Two gearmotors hang under a small robot's floor, back to back, and this part holds both. Datum: x from the wheel axle, y from the centre line, z from the floor's underside; mm.

- Gearboxes: 22.4 high, 18.8 wide, inner faces at y ±13.6. The output shaft is at x 0, z −7.5; the case runs 25.7 forward of it, tilted up 12°.
- Each has two M3 bolts across it, at x 21.7, z −11.8 and x 18, z 5.3, entering from outside, the upper one through the side wall of the robot's box as well. Their nylon-insert nuts, 5.5 across and 4 high, must not need a spanner.
- Motor straps reach in to y ±12.5 from x 27.3 forward.
- The floor has openings at x 13.3 to 28.1, y ±4.3 to ±13.9, which run on outward into the gearboxes' own windows (x −14 to 28, out to y ±32.6), and pilot holes for 2.9 mm screws at (17,0) and (24.4,0).
- Each wheel, at y ±50, pushes up with up to 40 N (52 N for both together) and turns with 0.039 N m.
- Indoors; one a year.

The wheels push upward, so I put a saddle under the floor, 7 thick, and let the floor take that push. The push comes 13.6 behind the saddle's rear edge, so the two screws must hold its front against the floor: at most about 52 x 13.6 / 10.8 = 65 N on the front one. With 40 N on one wheel and 12 N on the other, the saddle would also tip sideways, with 28 x 50 = 1400 N mm. The upper bolts carry that into the box's side walls, 68 apart: about 1400 / 68 = 21 N at each.

From the saddle two tabs, 9 thick and 14.2 long, pass through the floor's openings and lie flat against the gearboxes. A small ledge on each tab catches the gearbox's upper front corner, so the motor sits at its 12° before any bolt goes in. The wheel's lever pulls on the lower bolt with about 40 x 36.4 / 17.1 = 85 N, and 3 mm of tab between nut and gearbox carries it.

The nuts push into slots 5.6 wide from the rear face and can't turn there. The tabs' front edges are bevelled where the straps pass.

It is a PETG filament print, stood on its front end: the tabs then bend along the layers instead of peeling them apart, and the nut slots open upward.

The model, in build123d:

```python
"""Motor bracket. A saddle under the floor whose two tabs seat the gearboxes and hold their nuts."""

from build123d import *

TYRE_D = 75
AXLE_Z = TYRE_D / 2
BOX_Z = 45
M3_CLEAR = 3.4
LEAD_IN = 0.4
MOTOR_Y, MOTOR_TILT = 23, 12
GEARBOX_W = 18.8
GEARBOX_H = 22.4
GEARBOX_END = 25.7
MOTOR_HOLE_X, MOTOR_HOLE_PITCH = 20.3, 17.5
MOTOR_IN = MOTOR_Y - GEARBOX_W / 2
BRACKET_X, BRACKET_L, TAB_T, BRACKET_T, TAB_LOW, TAB_HIGH = 13.6, 14.2, 9, 7, 28.4, 56
BRACKET_SCREWS = [(17, 0), (24.4, 0)]
NUT_Y, TRAP_FLATS, TRAP_T = MOTOR_IN - 3, 5.6, 4.3  # slots that grip the nuts, ISO 10511 M3: 5.5 across, 4 high
CRADLE_T, CRADLE_Z, CRADLE_PLAY = 1.2, 51.5, 0.15  # a ledge in which the gearbox's upper front corner seats
TAB_BEVEL = 2.4  # under the ledge, where the motor's strap passes
MOTOR_PLACES = [Pos(0, side * MOTOR_Y, AXLE_Z) * Rot(0, -MOTOR_TILT, 0) for side in (-1, 1)]
LOWER_BOLT, UPPER_BOLT = [(MOTOR_PLACES[0] * Pos(MOTOR_HOLE_X, 0, way * MOTOR_HOLE_PITCH / 2)).position for way in (-1, 1)]

low, high = TAB_LOW - BOX_Z, TAB_HIGH - BOX_Z
bolts = [(p.X, p.Z - BOX_Z) for p in (LOWER_BOLT, UPPER_BOLT)]
with BuildPart() as bracket:
    with BuildSketch(Plane.YZ.offset(BRACKET_X)) as section:
        Rectangle(2 * MOTOR_IN, BRACKET_T, align=(Align.CENTER, Align.MAX))
        with Locations((MOTOR_IN, high)):
            Rectangle(TAB_T, high - low, align=Align.MAX)
            Rectangle(CRADLE_T, TAB_HIGH - CRADLE_Z, align=(Align.MIN, Align.MAX))
        mirror(about=Plane.YZ)
        fillet([v for v in section.vertices() if abs(v.Y + BRACKET_T) < 0.01 and abs(v.X) < MOTOR_IN - 1], 1.2)
        chamfer(section.vertices().group_by(Axis.Y)[-1], 0.6)
    extrude(amount=BRACKET_L)
    with Locations(*[Pos(0, 0, -BOX_Z) * place for place in MOTOR_PLACES]):
        Box(2 * (GEARBOX_END + CRADLE_PLAY), GEARBOX_W, GEARBOX_H + 2 * CRADLE_PLAY, mode=Mode.SUBTRACT)
    with BuildSketch(Plane.XY.offset(low)):
        with Locations(*[(BRACKET_X + BRACKET_L, side * MOTOR_IN) for side in (-1, 1)]):
            RegularPolygon(TAB_BEVEL, 4)
    extrude(amount=CRADLE_Z - TAB_LOW, mode=Mode.SUBTRACT)
    # The nuts are pushed in from the rear face, each until it meets the point of its slot
    with BuildSketch(Plane.XZ.offset(NUT_Y - TRAP_T), Plane.XZ.offset(-NUT_Y)):
        with Locations(*bolts):
            RegularPolygon(TRAP_FLATS / 2, 6, major_radius=False)
            Rectangle(BRACKET_L, TRAP_FLATS, align=(Align.MAX, Align.CENTER))
        with Locations(*[(BRACKET_X, z) for _, z in bolts]):
            RegularPolygon(TRAP_FLATS / 2 + LEAD_IN, 4)
    extrude(amount=TRAP_T, mode=Mode.SUBTRACT)
    with Locations(*[Location((x, 0, z), (90, 0, 0)) for x, z in bolts]):
        Hole(M3_CLEAR / 2)
    with Locations(*BRACKET_SCREWS):
        Hole(M3_CLEAR / 2)

result = bracket.part
```
